- Two of a robot's three wrist motors need a pinion each, and one design should serve both: 800 a year.
- Motor shaft, from its shoulder: 24 mm across and 51 mm long, with an 8 mm key whose top is 15 mm from the axis, and an M8 thread in the end.
- Both driven gears have 64 teeth of module 2 and 20°, 14 mm wide, on an axis 96 mm away. One starts 1 mm from the shoulder, the other 37 mm.
- Each pinion also passes the two gears that it doesn't drive. All are 132 mm across. The third gear, 14 mm wide too, starts 19 mm from the shoulder.
- The pocket is 74 mm across and 54 mm deep from the shoulder, with a narrower recess beyond, 36 mm across, for the shaft's screw and its washer, which is 28 mm across and 3 mm thick.
- Peak torque 30 N m, reversing, in grease.
- Backlash of the mesh: 0.3 mm, shared equally.

One piece can serve both gears if it works either way round. It is 52 mm long, with 16 mm of teeth at one end. Fitted teeth first, it meets the near gear; turned end for end, its teeth lie from 36 to 52 mm and meet the far one. Either way they overlap the gear by 1 mm at each side.

The centre distance gives 96 − 64 = 32 teeth. At 30 N m a tooth carries 30 / 0.032 = 940 N, which is light work for case-hardened 16MnCr5.

The rest is a plain hub of 40 mm. The gears that it passes come within 30 mm of its axis, so 10 mm stays free, and either way round the teeth stay 3 mm clear of the third gear's side. At the keyway's corners 4.2 mm of steel remains. The keyway runs right through, as it must for use from both ends. At 52 mm the pinion stands 1 mm past the shaft, so the end screw clamps it through the washer. It is turned, broached, hobbed and hardened, and its bore is ground.

The keyway is narrow because the torque reverses. In a sliding fit (D10) of 8.08 mm the pinion can rock on its key by 0.08 mm, which is 0.19 mm at the teeth, and wear the key. One M8 screw isn't sure to hold 30 N m by friction in grease. So the keyway is P9, 7.949 to 7.985 mm after hardening, for which the broach allows; it is drawn at the middle, 7.967 mm. A standard key (h9, 7.964 to 8 mm) then sits between 0.05 mm tight and 0.02 mm free, and the latter is 0.05 mm at the teeth. The pinion is drawn onto the key with a stud and nut in the shaft's M8 thread, as blows would harm the motor's bearings and encoder.

CAD program (CadQuery, mm):

```python
"""End pinion."""

import math
import cadquery as cq

LEAD_IN = 0.5  # chamfer on shaft ends and at the mouths of seats
KEY_FIT = -0.033  # the middle of ISO 286 P9 in a hub's keyway, for torque that reverses

SHAFT_D = 24
KEY_WIDTH, KEY_TOP = 8, 15  # width, top from the axis (DIN 6885)

ELBOW_PINION = 32
GEAR_MODULE = 2
ELBOW_BACKLASH = 0.3  # of which the pilots' play can take 0.10, growth in hardening 0.07 and run-out 0.07
TEETH_D, TEETH_L = 68, 16
HUB_D = 40
PINION_L = 52


def polar(radius, angle):
    return radius * math.cos(math.radians(angle)), radius * math.sin(math.radians(angle))


def half_tooth(module, count, backlash, radius):
    """Half the angle, in degrees, that an involute tooth fills at that radius."""
    pressure, pitch = math.radians(20), module * count / 2
    here = math.acos(min(1, pitch * math.cos(pressure) / radius))
    return math.degrees((math.pi * module / 2 - backlash) / (2 * pitch) + math.tan(pressure) - pressure - math.tan(here) + here)


def tooth_gap(module, count, backlash, length):
    """The space between two teeth, centred on +x."""
    pitch = module * count / 2
    root, tip = pitch - 1.25 * module, pitch + 1.05 * module
    foot = pitch * math.cos(math.radians(20))
    # Root, foot of the involute, middle and tip
    radii = root, foot, (foot + tip) / 2, tip
    left, right = (
        [polar(r, way * (180 / count - half_tooth(module, count, backlash, r))) for r in radii]
        for way in (1, -1)
    )
    return (
        cq.Workplane("XY")
        .moveTo(*left[0])
        .lineTo(*left[1])
        .threePointArc(left[2], left[3])
        .threePointArc((tip + 0.3, 0), right[3])
        .threePointArc(right[2], right[1])
        .lineTo(*right[0])
        .close()
        .extrude(length)
    )


teeth_r, hub_r, bore_r = TEETH_D / 2, HUB_D / 2, SHAFT_D / 2

blank = (
    cq.Workplane("XZ")
    .polyline([
        (teeth_r - LEAD_IN, 0),
        (teeth_r, LEAD_IN),
        (teeth_r, TEETH_L - LEAD_IN),
        (teeth_r - LEAD_IN, TEETH_L),
        (hub_r, TEETH_L),
        (hub_r, PINION_L - LEAD_IN),
        (hub_r - LEAD_IN, PINION_L),
        (bore_r + LEAD_IN, PINION_L),
        (bore_r, PINION_L - LEAD_IN),
        (bore_r, LEAD_IN),
        (bore_r + LEAD_IN, 0),
    ])
    .close()
    .revolve(360, (0, 0, 0), (0, 1, 0))
)

key_depth = KEY_TOP + 0.3
keyway = (
    cq.Workplane("XY")
    .center(key_depth / 2, 0)
    .rect(key_depth, KEY_WIDTH + KEY_FIT)
    .extrude(PINION_L)
)

gap = tooth_gap(GEAR_MODULE, ELBOW_PINION, ELBOW_BACKLASH / 2, TEETH_L).val()
gaps = (
    cq.Workplane("XY")
    .polarArray(0, 180 / ELBOW_PINION, 360, ELBOW_PINION)
    .eachpoint(lambda loc: gap.moved(loc))
)

result = blank.cut(keyway).cut(gaps)
```
